This part closes one side of a drive unit's hood and carries the hood on the machine. The hood is lowered from above over an axle that is already in place.

Sizes in mm from the axle's centre, x rearward, z up:
- The hood's sheet has its inner face along (−182, −69), (−182, 169), (−45, 291), (248, 328).
- Axle tube, 60 across, passes through at (0, 0).
- Three posts with M6 threads end against the inner face at (112, 193), (200, 193) and (205, 121). Nothing else holds the hood, so its front must not wander.
- A fixed compartment begins at x = 251; the hood slides sideways in front of it.
- A tyre runs 23 outside the posts' ends.
- A light mudguard hangs on the outer face.
- Rain and dirt. Two per machine, 300 a year.

All three posts lie behind the axle, so the screws alone would leave the front of the hood free to shake. The axle itself can hold it: a slot 60.6 wide, open at the bottom, drops over the 60 mm tube with 0.3 mm on each side.

The rest is a flat 2 mm blank in DC01, laser-cut. Its front and top follow the inner face of the hood's sheet, so the sheet laps over its edge. The lower edge stays level with the sheet's foot, 69 mm below the axle, and the lower rear corner is rounded by 6. The rear edge ends 3 mm short of the compartment.

At 2 mm thick it leaves 21 mm to the tyre. The holes are 6.6 mm for M6. Without any bend, the same blank fits left and right.

The model, in CadQuery:

```python
"""Hood side.

Heights in HOOD and HOOD_SCREWS count from the floor, 205 below the axle's centre.
The piece's origin is the outer foot of the hood's sheet, 184 in front of the axle's centre and 69 below it; x points to the rear, y up.
"""

import cadquery as cq
from cadquery.selectors import NearestToPointSelector

SKIN = 2
CLEAR = {3: 3.4, 4: 4.5, 5: 5.5, 6: 6.6, 8: 9, 10: 11, 12: 13, 16: 17.5}  # ISO 273
FRONT_TYRE = (205, 102, 40)
AXLE_Z = FRONT_TYRE[0]
AXLE_TUBE = 60
HOOD = [(-184, 136), (-184, 375), (-46, 498), (248, 535)]
HOOD_SCREWS = [(112, 398), (200, 398), (205, 326)]  # clear of the tyres; the hood's front straddles the axle


def inset(path, by):
    """The path moved to its right-hand side."""
    ways = [(cq.Vector(*b) - cq.Vector(*a)).normalized() for a, b in zip(path, path[1:])]
    rights = [cq.Vector(w.y, -w.x) for w in ways]
    moved = [cq.Vector(*p) + (a + b) * (by / (1 + a.dot(b))) for p, a, b in zip(path, rights[:1] + rights, rights + rights[-1:])]
    return [(p.x, p.y) for p in moved]


def upright(point):
    """Selects the edge through the sheet at a corner of the outline."""
    return NearestToPointSelector((*point, SKIN / 2))


foot, brow, crease, back = inset(HOOD, SKIN)
heel = (back[0], foot[1])
cheek = (
    cq.Workplane("XY")
    .polyline([foot, brow, crease, back, heel])
    .close()
    .extrude(SKIN)
    .edges(upright(brow) + upright(crease))
    .fillet(SKIN)
    .edges(upright(heel))
    .fillet(6)
    .pushPoints([(0, AXLE_Z - AXLE_TUBE)])
    .slot2D(3 * AXLE_TUBE + 0.6, AXLE_TUBE + 0.6, 90)
    .cutThruAll()
    .pushPoints(HOOD_SCREWS)
    .circle(CLEAR[6] / 2)
    .cutThruAll()
)

# from the machine's side view to the piece's origin
result = cheek.translate((-HOOD[0][0], -HOOD[0][1], 0))
```
